Copper tube of 6.35 to 12.7 mm rolls over this wheel, whose turns are counted to cut the tube to length within 0.5 mm per metre; one turn must stand for 150 mm of tube, which an encoder divides into 2,000 pulses. Measured back from the upright plane through the tube's axis, the wheel's shaft is 9.98 mm thick from 6.5 mm in front to a 12.5 mm shoulder at 14 mm behind, with an M6 thread and a 17 mm washer at its front end; a bearing block begins at 16 mm, and a fixed guide stands 35 mm upstream of the shaft's axis. An air cylinder presses the tube down with 47 N, the tube may wander 0.4 mm sideways, and 4 million dry metres pass in a year at up to 60 m/min; 120 wheels are needed annually.

Length accuracy rests on one diameter. A turn of 150 mm needs 47.75 mm, and the whole allowance of 0.5 mm per metre is only 47.75 x 0.0005 = 0.024 mm on it. The rim is therefore ground.

It must also stay that size: 4,000,000/0.15 = 27 million turns a year would wear a soft rim. Hence 16MnCr5, turned, then case-hardened at the rim.

The rim is a plain cylinder 14 mm wide. A tube of any size that wanders sideways still touches the same diameter, which a groove would not ensure.

A hub 22 mm across runs 7 mm back to the shaft's shoulder and stays 2 mm clear of the bearing block. The 10 mm bore is 21 mm long in all and 0.5 mm longer than its seat at the front, so the end washer clamps the wheel. An M4 set screw in the hub stops it slipping round. The front face has a shallow ring-shaped recess.

The model, in CadQuery:

```python
"""Measuring wheel."""

import cadquery as cq


def both(size, middle=0):
    return middle - size / 2, middle + size / 2


LEAD_IN = 0.5
BEARINGS = {6001: (12, 28, 8), 6003: (17, 35, 10), 6004: (20, 42, 12), 6005: (25, 47, 12),
            6014: (70, 110, 20), 6201: (12, 32, 10), 6800: (10, 19, 5)}  # ISO 15: bore, outside, width
WHEEL_D, WHEEL_W = 47.75, 14  # 150 round
WHEEL_BEARING = 6800
WHEEL_RECESS = (22, 36, 1.5)
WHEEL_HUB_Y = 14
WHEEL_GRUB_Y = 10.5

(front, back), (hub, rim, recess) = both(WHEEL_W), WHEEL_RECESS

wheel = (
    cq.Workplane("XY", origin=(0, 0, front))
    .circle(WHEEL_D / 2)
    .extrude(WHEEL_W)
    .faces(">Z")
    .workplane()
    .circle(hub / 2)
    .extrude(WHEEL_HUB_Y - back)
    .faces("<Z or >Z")
    .edges()
    .chamfer(LEAD_IN)
    .faces(">Z")
    .workplane()
    .hole(BEARINGS[WHEEL_BEARING][0])
)

face_recess = (
    cq.Workplane("XY", origin=(0, 0, front))
    .circle(rim / 2)
    .circle(hub / 2)
    .extrude(recess)
)

# Tapped hole, drawn at its major diameter, from the bore out through one side of the hub
grub = cq.Workplane("XZ", origin=(0, 0, WHEEL_GRUB_Y)).circle(4 / 2).extrude(-hub)

result = wheel.cut(face_recess).cut(grub)
```
